Swinging on a fixed shaft, this part carries the pulley of an engine belt tensioner; 50,000 are needed a year. Heights count from the engine bracket, angles from the line to the pulley: two bushings (18 mm outside, 16 mm long, 24 mm flanges with up to 1 mm radius beneath) seat at 24.85 and 62 mm, under the shaft's 25 mm retaining plate and a 30 × 8 mm press-in cap; a bearing of 17 mm bore sits 29 mm from the pivot on a shoulder at 81.45 mm, with a 0.8 mm shield between, held by an M10 bolt, and its 85 mm pulley begins at 74 mm. The spring's top coil ends at 55.3 mm, and its leg pushes through the damping shoe's 2 mm tab at −30.5°, up to 31 mm radius; the base has a rim at 44 mm, a lip of 28.9 mm radius up to 61 mm (only 49 mm over the 121° where the spring's leg and the pulley boss swing) and a 26° stop lug (34.4 mm radius, 51 mm high) for 55° of swing, which must show from outside. A 4 mm locking pin passes at 35 mm radius, −113.5°; the belt pushes with 1,100 N at 91 mm, and a 1/2 inch square bar applies 80 Nm.

Hub, cover, pulley boss and drive lug point different ways but all open along the pivot, so the arm is one die casting in aluminium A380. Hub, cap seat, spigot, thread and pin hole are machined in one clamping, which keeps pivot and pulley parallel.

The skirt hangs over the base's lip with about 0.5 mm of gap and keeps dirt out, except behind the bulge for the spring's leg: there the gap is about 4 mm, open toward the bracket, and dirt can reach the spring. It can also get in over the stop lug, where the slot leaves 1.5 mm of height and the lip is cut 9 mm wide to let the spring's lower leg down. A dust and splash test must show whether spring and damper bear that. The hub's mouths have 1.2 mm chamfers, so the bushings' flanges seat flat despite their radius. A bulge in the skirt takes the spring's leg, which bears on a 6 mm wide abutment.

The slot is 81° long: 55° of swing and the 26° lug. A guard covers it from outside. The boss ends in a 25 mm shoulder, and the thread starts 10 mm down the spigot. The 12.8 mm square sits 46 mm from the pivot, where the bar clears the pulley. A notch in the skirt's edge is the wear pointer.

The model, in CadQuery:

```python
"""Arm."""

from math import acos, asin, atan2, cos, degrees, radians, sin, sqrt, tan
import cadquery as cq

BASE_TURN, FREE_STOP, LOAD_STOP = -35, 53, -2
DRAFT, CORE_DRAFT, STOCK, LEAD_IN = 1, 1.5, 0.5, 0.6
WINDOW_ANGLES = (-171, -142)
FLOOR_T = 6
SILL_Z = 49
POST_Z = 23.5
STOP_ANGLES = (-181, -155)
SEAT_W = 3
ARM_SEATS = (32, 117, 255)
PIN_HOLE = 4.2
PIN_R = 35
PIN_ANGLE = -113.5
LUG_R = 4.5
LUG_BLEND = 2.5
LUG_Z = 59.5
POINTER_ANGLE = -96
POINTER_W = 1.2
POINTER_H = 3
MARK_DEPTH = 0.5
ARM_L, SKIRT_R, SKIRT_Z, ARM_PARTING, TOP_Z = 29, 31.5, 45, 50.5, 69
SEAM, SEAM_W = 0.3, 0.6  # ridge along the parting line
ROOM_R, CEILING_Z = 29.5, 66
WEB_X, WEB_SLOPE, WEB_Z = 7, 38, 73
BULGE_R, BULGE_ANGLES = 36.5, (-50, -42.5, -23, -17)
NOOK_R, NOOK_ANGLES = 33, (-47, -38.5, -25)  # takes the spring's upper leg
LEG_ANGLE, ABUTMENT_R, ABUTMENT_W, ABUTMENT_DRAFT = -30.5, 25, 6, 0.5  # the leg presses the shoe's tab on it
BOSS_R, BOSS_Z, FLARE_R, FLARE_Z = 10, 60, 13, 78
BOSS_SECTOR = 31  # the parting rises here; draft makes its line a small step
HUB_R, THRUST_Z, RECESS_WALL = 12.5, 62, 3
SLOT_R, SLOT_Z = 35.2, 52.5  # the ends of this slot meet the stop lug
GUARD_R, GUARD_Z, GUARD_END, GUARD_RAMP = 37.5, 58, 5, 34  # covers the slot, and runs out so many degrees beyond it
SLOT_ANGLES = STOP_ANGLES[0] + BASE_TURN - FREE_STOP, STOP_ANGLES[1] + BASE_TURN - LOAD_STOP
DRIVE_SQUARE, DRIVE_R, DRIVE_ANGLE = 12.8, 46, 128  # ISO 1174 square for the fitter's 1/2 inch bar
DRIVE_LUG_R, DRIVE_FLARE, DRIVE_Z = 14, 15, 63  # its lug
DRIVE_POCKET_D, DRIVE_POCKETS, DRIVE_POCKET_Z = 4.6, [(36.5, -17), (34, 0), (36.5, 17)], SLOT_Z + 3  # keep its root even
SHOULDER_R, BOLT_RELIEF, BOLT_RELIEF_DEPTH, BOLT_THREAD_DEPTH = 12.5, 10.5, 10, 32
BOLT_DRILL, BOLT_DRILL_DEPTH = 8.5, 34.5
HUB_BORE = 18
BUSH_FLANGE_T = 1
HUB_CHAMFER = 1.2
END_PLAY = 0.35
CAP_D = 30
HUB_Z = POST_Z + END_PLAY + BUSH_FLANGE_T
RECESS_R = CAP_D / 2
WIRE, WIRE_H = 5.6, 5.2  # across and along the axis; the coils stay apart though coiling thickens their inner edge
COIL_R = 19.5
FULL_COILS = 7
PITCH = 6
LEG_BEND_R = 9
LEG_LEAD = degrees(asin((LEG_BEND_R + WIRE / 2) / (COIL_R + LEG_BEND_R)))  # from the face that a leg lies on to the coil
COIL_START = WINDOW_ANGLES[0] + LEG_LEAD + 0.7  # on the base, allowing for the wall's draft
COIL_END = LEG_ANGLE - LEG_LEAD  # on the arm
COIL_TURN = 360 * FULL_COILS + COIL_END - COIL_START - BASE_TURN
COIL_H, SPRING_Z = PITCH * COIL_TURN / 360, FLOOR_T + WIRE_H / 2
SPRING_TOP = SPRING_Z + COIL_H + WIRE_H / 2
SHOE_T = 2
TAB_Z = SILL_Z + 1
PULLEY_Z = 91
BEARING_ID = 17
BEARING_W = 17.5
SHIELD_T = 0.8
BOLT_D = 10
BEARING_Z = PULLEY_Z - BEARING_W / 2
SHOULDER_Z = BEARING_Z - SHIELD_T
SPIGOT_Z = BEARING_Z + BEARING_W - 0.5


def polar(r, angle):
    return r * cos(radians(angle)), r * sin(radians(angle))


def turn(x, y, angle):
    c, s = polar(1, angle)
    return x * c - y * s, x * s + y * c


# An outline is a counterclockwise list of arcs (centre, radius, first and last angle of the outward normal),
# joined by straight lines. The radius is negative where the outline is hollow, and 0 at a sharp corner.


def polygon(*points):
    outline = []
    for (x0, y0), (x, y), (x1, y1) in zip(points[-1:] + points[:-1], points, points[1:] + points[:1]):
        start = degrees(atan2(y - y0, x - x0)) - 90
        end = degrees(atan2(y1 - y, x1 - x)) - 90
        outline.append(((x, y), 0, start, start + (end - start) % 360))
    return outline


def wedge(start, end):
    return polygon((0, 0), polar(3 * SKIRT_R, start), polar(3 * SKIRT_R, end))


def bar(r0, r1, width, angle=0, offset=0):
    low, high = offset - width / 2, offset + width / 2
    return polygon(*[turn(x, y, angle) for x, y in ((r0, low), (r1, low), (r1, high), (r0, high))])


def arc_points(outline, z, inset=0):
    """The points of each arc at z, with the outline's sides moved in; a sharp corner has one point."""
    arcs = []
    for (x, y), r, start, end in outline:
        middle = (start + end) / 2
        if r:
            reach, angles = r - inset, (start, middle, end)
        else:
            reach, angles = -inset / cos(radians(end - start) / 2), (middle,)
        arcs.append([cq.Vector(x, y, z) + cq.Vector(*polar(reach, a), 0) for a in angles])
    return arcs


def flat_end(arcs):
    edges = []
    for arc, following in zip(arcs, arcs[1:] + arcs[:1]):
        if len(arc) == 3:
            edges.append(cq.Edge.makeThreePointArc(*arc))
        if (following[0] - arc[-1]).Length > 1e-6:
            edges.append(cq.Edge.makeLine(arc[-1], following[0]))
    return cq.Face.makeFromWires(cq.Wire.assembleEdges(edges))


def drafted(outline, z0, z1, angle=DRAFT):
    """The outline, extruded from z0 to z1; its sides lean in by the angle on the way."""
    first = arc_points(outline, z0)
    last = arc_points(outline, z1, abs(z1 - z0) * tan(radians(angle)))
    faces = [flat_end(first), flat_end(last)]
    for k, ((x, y), r, start, end) in enumerate(outline):
        if r:
            # Conical side
            i = 0 if start < end else -1
            centre = cq.Vector(x, y, z0)
            profile = cq.Wire.makePolygon([centre, first[k][i], last[k][i], cq.Vector(x, y, z1)], close=True)
            sweep = cq.Solid.revolve(profile, [], abs(end - start), centre, centre + cq.Vector(0, 0, 1))
            faces += [f for f in sweep.Faces() if f.geomType() != "PLANE"]
        # Flat side
        n = (k + 1) % len(outline)
        if (first[n][0] - first[k][-1]).Length > 1e-6:
            side = cq.Wire.makePolygon([first[k][-1], first[n][0], last[n][0], last[k][-1]], close=True)
            faces.append(cq.Face.makeFromWires(side))
    return cq.Workplane(obj=cq.Solid.makeSolid(cq.Shell.makeShell(faces)))


def cone(r, z0, z1, angle=DRAFT, x=0, y=0):
    """A drafted disc."""
    height = abs(z1 - z0)
    direction = cq.Vector(0, 0, 1 if z1 > z0 else -1)
    return cq.Solid.makeCone(r, r - height * tan(radians(angle)), height, cq.Vector(x, y, z0), direction)


def turned(points, fillets, x=0):
    """The profile (r, z) revolved about the upright axis at x; fillets holds radii by the corners' numbers."""
    profile = cq.Sketch().polygon([*points, points[0]])
    for k, radius in fillets.items():
        profile = profile.reset().vertices(cq.selectors.NearestToPointSelector((*points[k], 0))).fillet(radius)
    return cq.Workplane("XZ", origin=(x, 0, 0)).placeSketch(profile.reset()).revolve(360, (0, 0, 0), (0, 1, 0))


def blend(r, radius, normal, reach, side):
    """Centre of the arc between the circle r and a line with that normal and distance, and its angle."""
    angle = normal + side * degrees(acos((reach - radius) / (r - radius)))
    return polar(r - radius, angle), angle


def stepped_outline(low, high, angles, radius):
    """A circle that rises between the first two angles and falls between the last two, with rounded corners."""

    def side(p, q):
        normal = degrees(atan2(q[1] - p[1], q[0] - p[0])) - 90
        c, s = polar(1, normal)
        return normal, p[0] * c + p[1] * s

    a0, a1, a2, a3 = angles
    rise, rise_reach = side(polar(low, a0), polar(high, a1))
    fall, fall_reach = side(polar(high, a2), polar(low, a3))
    c0, t0 = blend(low, -radius, rise, rise_reach, 1)
    c1, t1 = blend(high, radius, rise, rise_reach, 1)
    c2, t2 = blend(high, radius, fall, fall_reach, -1)
    c3, t3 = blend(low, -radius, fall, fall_reach, -1)
    return [
        (c0, -radius, t0, rise),
        (c1, radius, rise, t1),
        ((0, 0), high, t1, t2),
        (c2, radius, t2, fall),
        (c3, -radius, fall, t3),
        ((0, 0), low, t3, t0 + 360),
    ]


def lug_outline(r, angle):
    c0, t0 = blend(r, -LUG_BLEND, angle - 90, LUG_R, 1)
    c1, t1 = blend(r, -LUG_BLEND, angle + 90, LUG_R, -1)
    return [
        (c0, -LUG_BLEND, t0, angle - 90),
        (polar(PIN_R, angle), LUG_R, angle - 90, angle + 90),
        (c1, -LUG_BLEND, angle + 90, t1),
        ((0, 0), r, t1, t0 + 360),
    ]


def arm_outline(proud=0):
    return stepped_outline(SKIRT_R + proud, BULGE_R + proud, BULGE_ANGLES, 1.5)


def arm_room():
    a0, a1, a2 = NOOK_ANGLES
    outline = stepped_outline(ROOM_R, NOOK_R, (a0, a1, a2, a2), 1.2)
    abutment = bar(ABUTMENT_R, BULGE_R, ABUTMENT_W, LEG_ANGLE, SHOE_T + ABUTMENT_W / 2)
    room = drafted(outline, SKIRT_Z, CEILING_Z, CORE_DRAFT).faces(">Z").edges().fillet(0.5)
    return room.cut(drafted(abutment, CEILING_Z, TAB_Z, ABUTMENT_DRAFT))


def guard(z):
    a0, a1 = SLOT_ANGLES
    feet = [polar(SKIRT_R - 1, a) for a in (a0 - GUARD_RAMP, a1 + GUARD_RAMP)]
    ends = [polar(GUARD_R, a) for a in (a0 - GUARD_END, a1 + GUARD_END)]
    beyond = [(2 * x - u, 2 * y - v) for (x, y), (u, v) in zip(ends, feet)]
    ramps = drafted(polygon(feet[0], *beyond, feet[1]), ARM_PARTING, z)
    return ramps.intersect(cq.Workplane(obj=cone(GUARD_R, ARM_PARTING, z)))


def drive_outline():
    root_r = DRIVE_LUG_R + (DRIVE_R - 12) * sin(radians(DRIVE_FLARE))
    start, end = DRIVE_ANGLE + DRIVE_FLARE - 90, DRIVE_ANGLE + 90 - DRIVE_FLARE
    return [
        (polar(DRIVE_R, DRIVE_ANGLE), DRIVE_LUG_R, start, end),
        (polar(12, DRIVE_ANGLE), root_r, end, start + 360),
    ]


def square_outline():
    r = 0.5
    corner = (DRIVE_SQUARE / 2 - r) * sqrt(2)
    outline = []
    for a in (0, 90, 180, 270):
        x, y = polar(corner, a + 45)
        outline.append((turn(DRIVE_R + x, y, DRIVE_ANGLE), r, DRIVE_ANGLE + a, DRIVE_ANGLE + a + 90))
    return outline


def stop_slot():
    slot = drafted(wedge(*SLOT_ANGLES), SKIRT_Z, SLOT_Z).intersect(cq.Workplane(obj=cone(SLOT_R, SKIRT_Z, SLOT_Z)))
    return slot.faces(">Z").edges().fillet(1)


def arm_step(top):
    """The parting rises to the boss's collar within this."""
    return drafted(wedge(-BOSS_SECTOR, BOSS_SECTOR), ARM_PARTING, top, 3)


def arm_casting():
    """The arm as it leaves the die, with its machining stock."""
    outline = arm_outline()
    boss_side = drafted(outline, ARM_PARTING, FLARE_Z, -DRAFT)
    under_boss = boss_side.intersect(arm_step(FLARE_Z))
    run = 70
    rise = run * tan(radians(WEB_SLOPE))
    above_ramp = (
        cq.Workplane("XZ")
        .polyline([(WEB_X - run, TOP_Z - rise), (WEB_X + run, TOP_Z + rise), (WEB_X - run, TOP_Z + rise)])
        .close()
        .extrude(2 * SKIRT_R, both=True)
    )

    # Cap with its raised web, seam, pin lug, drive lug, guard over the stop lug, and pointer
    body = drafted(outline, ARM_PARTING, WEB_Z).faces(">Z").edges().fillet(1).cut(above_ramp)
    body = body.union(drafted(outline, ARM_PARTING, TOP_Z).faces(">Z").edges().fillet(1))
    body = body.union(drafted(outline, ARM_PARTING, SKIRT_Z).faces("<Z").edges().fillet(0.5))
    seam_gap = drafted(wedge(-BOSS_SECTOR, BOSS_SECTOR), ARM_PARTING, ARM_PARTING - SEAM_W, -DRAFT)
    body = body.union(drafted(arm_outline(SEAM), ARM_PARTING, ARM_PARTING - SEAM_W).cut(seam_gap))
    body = body.union(boss_side.intersect(arm_step(WEB_Z)))
    for shape, top in ((lug_outline(SKIRT_R - 0.3, PIN_ANGLE), LUG_Z), (drive_outline(), DRIVE_Z)):
        body = body.union(drafted(shape, ARM_PARTING, SKIRT_Z).faces("<Z").edges().fillet(0.5))
        body = body.union(drafted(shape, ARM_PARTING, top).faces(">Z").edges().fillet(1))
    for z in (SKIRT_Z, GUARD_Z):
        body = body.union(guard(z))
    for z in (SKIRT_Z, DRIVE_Z):
        body = body.cut(drafted(square_outline(), ARM_PARTING, z, -CORE_DRAFT))
    pointer = bar(SKIRT_R - 0.1 - MARK_DEPTH, PIN_R, POINTER_W, POINTER_ANGLE)
    body = body.cut(drafted(pointer, SKIRT_Z, SKIRT_Z + POINTER_H, 3))

    # Pulley boss with its collar, which ends on the skirt's wall, and the bearing's spigot
    body = body.union(under_boss.intersect(cq.Workplane(obj=cone(FLARE_R + 0.2, FLARE_Z, WEB_Z, -3, ARM_L))))
    boss = [
        (0, BOSS_Z),
        (BOSS_R - 0.5, BOSS_Z),
        (BOSS_R, FLARE_Z - 1.5),
        (FLARE_R - 0.1, FLARE_Z - 1),
        (FLARE_R, FLARE_Z),
        (0, FLARE_Z),
    ]
    body = body.union(turned(boss, {2: 2.5, 1: 1}, ARM_L))
    body = body.cut(cq.Workplane(obj=cone(ROOM_R - 1, WEB_Z, FLARE_Z + 1, -3)))
    body = body.cut(arm_room()).cut(stop_slot())
    body = body.union(cq.Workplane(obj=cone(BOSS_R - 2.5, BOSS_Z, WEB_Z - 1, -CORE_DRAFT, ARM_L)))
    body = body.union(cq.Workplane(obj=cone(SHOULDER_R, SHOULDER_Z + STOCK, FLARE_Z, -DRAFT, ARM_L)))
    body = body.union(boss_side.intersect(cq.Workplane(obj=cone(SHOULDER_R + 0.1, FLARE_Z, WEB_Z, -DRAFT, ARM_L))))
    body = body.union(cq.Workplane(obj=cone(BEARING_ID / 2 + 0.4, SPIGOT_Z + STOCK, SHOULDER_Z, -DRAFT, ARM_L)))

    # Hub, which widens round the recess for plate and cap, and ribs that seat the last coil
    head = RECESS_R + RECESS_WALL
    hub = [
        (0, HUB_Z),
        (HUB_R, HUB_Z),
        (HUB_R + 1, THRUST_Z - 6),
        (head, THRUST_Z - 1.5),
        (head + 0.3, CEILING_Z),
        (0, CEILING_Z),
    ]
    body = body.union(turned(hub, {2: 3, 3: 3}))
    for along in ARM_SEATS:
        rib = bar(HUB_R - 1, COIL_R + 2, SEAT_W, COIL_END - along)
        body = body.union(drafted(rib, SPRING_TOP - PITCH * (along - 5) / 360, CEILING_Z, -2))

    # Cored holes
    relief = SPIGOT_Z - BOLT_RELIEF_DEPTH + STOCK
    cores = [cone(RECESS_R - 0.7, THRUST_Z + STOCK, WEB_Z + 1, -2)]
    for z in (HUB_Z, THRUST_Z + STOCK):
        cores.append(cone(HUB_BORE / 2 - 0.3, z, (HUB_Z + THRUST_Z) / 2, CORE_DRAFT))
    cores.append(cone(HUB_BORE / 2 + HUB_CHAMFER, HUB_Z, HUB_Z + 2, 45))
    cores.append(cone(BOLT_RELIEF / 2 - 0.2, SPIGOT_Z + STOCK, relief, 2, ARM_L))
    cores.append(cone(BOLT_DRILL / 2 - 0.15, relief, SPIGOT_Z - BOLT_DRILL_DEPTH, 1.2, ARM_L))
    cores.append(cone(PIN_HOLE / 2 - 0.15, LUG_Z, SKIRT_Z, 2, *polar(PIN_R, PIN_ANGLE)))
    for r, angle in DRIVE_POCKETS:
        cores.append(cone(DRIVE_POCKET_D / 2, DRIVE_Z, DRIVE_POCKET_Z, 3, *polar(r, DRIVE_ANGLE + angle)))
    for core in cores:
        body = body.cut(cq.Workplane(obj=core))
    return body


recess = cq.Workplane("XY", origin=(0, 0, THRUST_Z)).circle(RECESS_R).extrude(WEB_Z)
shoulder = (
    cq.Workplane("XY", origin=(ARM_L, 0, SHOULDER_Z))
    .circle(FLARE_R)
    .circle(BEARING_ID / 2)
    .extrude(2 * BEARING_W)
)
spigot_end = cq.Workplane("XY", origin=(ARM_L, 0, SPIGOT_Z)).circle(FLARE_R).extrude(BEARING_W)

result = (
    arm_casting()
    .cut(recess)
    .copyWorkplane(cq.Workplane("XY", origin=(0, 0, THRUST_Z)))
    .cskHole(HUB_BORE, HUB_BORE + 2 * HUB_CHAMFER, 90, THRUST_Z - HUB_Z)
    .cut(shoulder)
    .cut(spigot_end)
)
result = result.faces(">Z").edges(cq.selectors.RadiusNthSelector(-1)).chamfer(LEAD_IN)
result = (
    result.copyWorkplane(cq.Workplane("XY", origin=(ARM_L, 0, SPIGOT_Z)))
    .cboreHole(BOLT_D, BOLT_RELIEF, BOLT_RELIEF_DEPTH, BOLT_THREAD_DEPTH)
    .copyWorkplane(cq.Workplane("XY", origin=(ARM_L, 0, SPIGOT_Z)))
    .hole(BOLT_DRILL, BOLT_DRILL_DEPTH)
    .copyWorkplane(cq.Workplane("XY", origin=(*polar(PIN_R, PIN_ANGLE), LUG_Z)))
    .hole(PIN_HOLE, LUG_Z - SKIRT_Z + 1)
)
```
